The projector sits on this part, at the top of a wheeled stand up to 1.45 m high.

Requirements:
- Takes a projector of up to 300 x 260 mm and 10 kg, its weight up to 60 mm off the middle
- Tilts 12° to the front and back; the projector must not slide off on any side
- Can be strapped down with 40 mm webbing that runs parallel to the long side
- Carried from below by a steel plate, 100 x 100 mm, joined permanently at the middle; the upper face stays smooth
- Weight at this height makes the stand tip sooner
- People brush past it at chest height
- 20,000 a year, with painting available

Thin sheet with turned-up edges gives the most stiffness for its weight, so I use 1.5 mm DC01, blanked, slotted and lipped in press tools.

The tray is 340 x 300 mm and leaves 337 x 297 mm between the lips. All four sides have one, 9.5 mm above the floor, which stops the projector and stiffens the sheet. The load comes in at the projector's feet: if these stand 260 mm apart and the weight lies 60 mm off the middle, two of them press with 72 N, 80 mm outside the carrying plate. That makes 5.7 N·m. Over the sheet's 300 mm width, even without the lips, it gives 51 MPa and a sag of 0.7 mm; DC01 may yield from 140 MPa. The stress is higher at the plate's corners, so a sample must still be loaded this way and checked for a lasting bend.

The lips stop short of the corners, which stay flat with a 25 mm radius. No metal has to be drawn round a corner, and nobody meets a sharp one. Reliefs 2 mm wide and 6 mm deep let each lip bend without tearing.

Three 50 x 5 mm slots along each short side take the webbing. Their inner edges lie 305 mm apart, so the largest projector, at 300 mm and set in the middle, clears them by 2.5 mm at each end. With the slots 12 mm further in, projectors over 281 mm would partly cover them and those over 291 mm wholly. Outside the slots, 9.5 mm of flat sheet is left before the bend. The plate is spot welded underneath, so the floor needs no screw holes. Powder coat follows.

The model, in CadQuery:

```python
"""Top tray."""

import math
import cadquery as cq

tray_t, tray_bend_r, tray_depth, tray_corner = 1.5, 1.5, 300, 25
lip_h, lip_corner, lip_x, lip_y = 11, 3, 280, 240  # lip_x and lip_y: lengths of the lips along x and y
relief_w, relief_l = 2, 6  # at the ends of the lips
top_w = 340
slot_l, slot_w, slot_pitch, slot_inset = 50, 5, 73, 15  # three strap slots along each end, clear of a 300 mm projector
side_lips = [(a, tray_depth / 2, lip_x) for a in (90, 270)]
top_lips = side_lips + [(a, top_w / 2, lip_y) for a in (0, 180)]
width = top_w
sides = top_lips

outer_r = tray_bend_r + tray_t
sheet = cq.Workplane("XY").rect(width, tray_depth).extrude(tray_t).edges("|Z").fillet(tray_corner)
slots = (
    cq.Workplane("XY")
    .rarray(width - 2 * slot_inset, slot_pitch, 2, 3)
    .slot2D(slot_l, slot_w, 90)
    .extrude(tray_t)
)
sheet = sheet.cut(slots)

diag = math.sqrt(0.5)
for angle, reach, length in sides:
    edge = cq.Workplane("XY").center(reach, 0).rect(2 * outer_r, length).extrude(tray_t)
    reliefs = (
        cq.Workplane("XY")
        .center(reach, 0)
        .rarray(1, length + relief_w, 1, 2)
        .slot2D(2 * relief_l, relief_w)
        .extrude(tray_t)
    )
    bend_x = reach - outer_r
    lip = (
        cq.Workplane("XZ")
        .moveTo(bend_x, 0)
        .threePointArc((bend_x + outer_r * diag, outer_r - outer_r * diag), (reach, outer_r))
        .lineTo(reach, lip_h)
        .lineTo(reach - tray_t, lip_h)
        .lineTo(reach - tray_t, outer_r)
        .threePointArc((bend_x + tray_bend_r * diag, outer_r - tray_bend_r * diag), (bend_x, tray_t))
        .close()
        .extrude(length / 2, both=True)
        .edges("|X and >Z")
        .fillet(lip_corner)
    )
    for tool in (edge, reliefs):
        sheet = sheet.cut(tool.rotate((0, 0, 0), (0, 0, 1), angle))
    sheet = sheet.union(lip.rotate((0, 0, 0), (0, 0, 1), angle))

result = sheet
```
